A sprung arm carries each driven wheel of an indoor vehicle. The arm swings on this part, two to a vehicle, 240 a year.

- Two steel lugs, each 6 mm thick, face each other 44.8 mm apart. Both are reamed in line to 12 mm.
- Between them sits the arm's boss with two oiled sintered-bronze bushes of 12.02 mm bore, each 14 mm long, one at either end.
- The arm swings ±4.3° all day as the floor varies.
- The overhung wheel twists the arm, so the bushes press with up to 900 N each, in opposite directions.
- Fitters must be able to release the arm on site without taking the lugs apart. There is 69 mm free beside the inner lug, and reach for a small tool beyond the outer one.

Small swings under a steady load wear a pin in one place, so the surface matters more than the strength. I turn it from C45, induction harden the journal and grind it to 11.96 mm, which slides through the lugs and runs in the bushes.

Each 900 N bush load acts close to its lug. The lug reaction is 900 x 15/25.4 = 531 N, and over 10.4 mm that bends the pin with 5.5 N·m, or about 33 MPa.

An 18 mm head, 3 mm thick, stops the pin at the inner lug, and a clip in a 9 mm groove holds it beyond the outer one. The groove lies outside the lugs, so the weakest section carries no bending. The grip of 57.4 mm leaves 0.6 mm of end play over the lugs. Overall length is 65.4 mm, so with the clip off the pin draws out inward within the 69 mm. A shallow undercut below the head gives the grinding wheel room to run out.

CAD program (CadQuery, mm):

```python
"""Pivot pin."""

import cadquery as cq

PAD_T = 6
PIN_D, PIN_PLAY, PIN_HEAD, PIN_END, BUSH, PIVOT_BOSS, PIVOT_PLAY = 12, 0.04, (18, 3), 5, (16, 12, 22, 2), (28, 40), 0.4
LUG_GAP = PIVOT_BOSS[1] + 2 * BUSH[3] + 2 * PIVOT_PLAY
CLIP_D = 9
CLIP_GROOVE = 1.15


def section(points):
    """Half section of a round piece from (diameter, height) corners."""
    return cq.Workplane("XZ").polyline([(d / 2, z) for d, z in points]).close()


PIN_GRIP = LUG_GAP + 2 * PAD_T + 0.6

d, groove, end = PIN_D - PIN_PLAY, -PIN_GRIP - CLIP_GROOVE, -PIN_GRIP - PIN_END
pin = section([
    (0, end), (d - 2, end), (d, end + 1), (d, groove), (CLIP_D, groove), (CLIP_D, -PIN_GRIP), (d, -PIN_GRIP), (d, -1.5), (d - 0.6, -1.5), (d - 0.6, 0),
    (PIN_HEAD[0], 0), (PIN_HEAD[0], PIN_HEAD[1] - 0.5), (PIN_HEAD[0] - 1, PIN_HEAD[1]), (0, PIN_HEAD[1]),
]).revolve(360, (0, 0, 0), (0, 1, 0))

result = pin
```
